This upright rail guides a glue head through 200 mm of lift. Three longer guides in the machine, 4.1 m together, will use the same section; 60 machines a year.

Across the section, from its centre, z towards the carriage: two hardened 6 mm rods at y ±19, z 15, with grooved rollers on them from outside. A 15 mm belt runs at z 18.3 to 22.1, with a clamp under it 26 mm wide, down to z 14.3. It returns at z -12.1 to -8.3. End housings come on with M5 screws at y ±14.5, z -13.5. The back sits in a groove 40.4 mm wide. M5 nuts must go anywhere along back and flanks.

Lengthwise, from the supporting carriage's middle: the rail is held from -50 to +70. The head's carriage, 118 mm long, is centred at -270 when lowest, on 6 mm buffers. A drive across the top, its underside 1 mm below the rail's end, must pass over a roof at +88.

With 4.7 m of this section in each machine, 282 m a year, a die pays, and everything lengthwise comes free. So the rail is a 40 x 40 extrusion in 6063-T6, sawn to 580 mm and anodised.

The rods' seats open at the flanks, where the rollers run. Their mouths are 5.7 mm against a 6 mm rod: they are extruded open, and the lips are rolled shut on the rods.

A channel 28 mm wide and open at the top lets the belt clamp pass with 1 mm either side and 1.3 mm below. The belt returns through a closed hollow, 0.6 mm clear of the back slot's wall.

Three slots with 5.6 mm mouths hold the M5 nuts. Two open ports of 4.2 mm are tapped M5, 15 mm deep, at both ends.

The length runs from -335 to +245. It covers the stroke and the held stretch, keeps the drive 156 mm over the roof, and leaves spare stroke.

CAD program (CadQuery, mm):

```python
"""Z rail. x runs up along it from the middle of its length, which lies 45 below the supporting carriage's middle."""

import cadquery as cq

RAIL, RAIL_WALL, CHANNEL_W, CHANNEL_Z = 40, 2, 28, 13
Z_RAIL_L = 580
ROD_D = 6
ROD_Y = 19
ROD_Z = 15
SLOT_MOUTH, SLOT_LIP, SLOT_W, SLOT_DEEP, SLOT_FLOOR, SIDE_SLOT_Z = 5.6, 1.8, 10.4, 5.8, 1.5, -3
PORT_Y = 14.5
PORT_Z = -13.5
PORT_D = 4.2
TAP_D, TAP_DEPTH = 5, 15


def span(size, middle=0):
    return middle - size / 2, middle + size / 2


def window(ys, zs, r=0):
    """A bar as long as the rail, with a rectangular section between given edges."""
    bar = cq.Workplane("XY").box(length, ys[1] - ys[0], zs[1] - zs[0])
    if r:
        bar = bar.edges("|X").fillet(r)
    return bar.translate((0, sum(ys) / 2, sum(zs) / 2))


def pierce(points, d):
    return cq.Workplane("YZ").pushPoints(points).circle(d / 2).extrude(length / 2, both=True)


def rail():
    """The extrusion: three nut slots, a belt channel on top, a hollow for the belt's return, two rod seats and two open screw ports."""
    slots = [((0, -RAIL / 2), 90), ((-RAIL / 2, SIDE_SLOT_Z), 0), ((RAIL / 2, SIDE_SLOT_Z), 180)]

    hollow = (
        window(span(2 * (PORT_Y - RAIL_WALL) - PORT_D), (RAIL_WALL - RAIL / 2, SIDE_SLOT_Z))
        .union(window(span(RAIL - 2 * (SLOT_DEEP + SLOT_FLOOR)), (PORT_Z + PORT_D / 2 + RAIL_WALL, CHANNEL_Z - RAIL_WALL)))
        .cut(window(span(SLOT_W + 2 * SLOT_FLOOR), (-RAIL / 2, SLOT_DEEP + SLOT_FLOOR - RAIL / 2)))
        .edges("|X")
        .fillet(1)
    )
    for s in (-1, 1):
        hollow = hollow.union(window(span(PORT_D + 1, s * (PORT_Y - PORT_D / 2)), span(PORT_D / 2, PORT_Z)))

    body = window(span(RAIL), span(RAIL), 1).cut(window(span(CHANNEL_W), (CHANNEL_Z, RAIL), 0.8))
    slot = window((0, SLOT_DEEP), span(SLOT_MOUTH)).union(window((SLOT_LIP, SLOT_DEEP), span(SLOT_W), 0.4))
    for (y, z), angle in slots:
        body = body.cut(slot.rotate((0, 0, 0), (1, 0, 0), angle).translate((0, y, z)))
    return (
        body.cut(pierce([(-ROD_Y, ROD_Z), (ROD_Y, ROD_Z)], ROD_D))
        .cut(pierce(ports, PORT_D))
        .cut(hollow)
    )


length = Z_RAIL_L
ports = [(-PORT_Y, PORT_Z), (PORT_Y, PORT_Z)]

part = rail()
for s in (-1, 1):
    part = part.cut(
        cq.Workplane("YZ", origin=(s * length / 2, 0, 0))
        .pushPoints(ports)
        .circle(TAP_D / 2)
        .extrude(-s * TAP_DEPTH)
    )

result = part
```
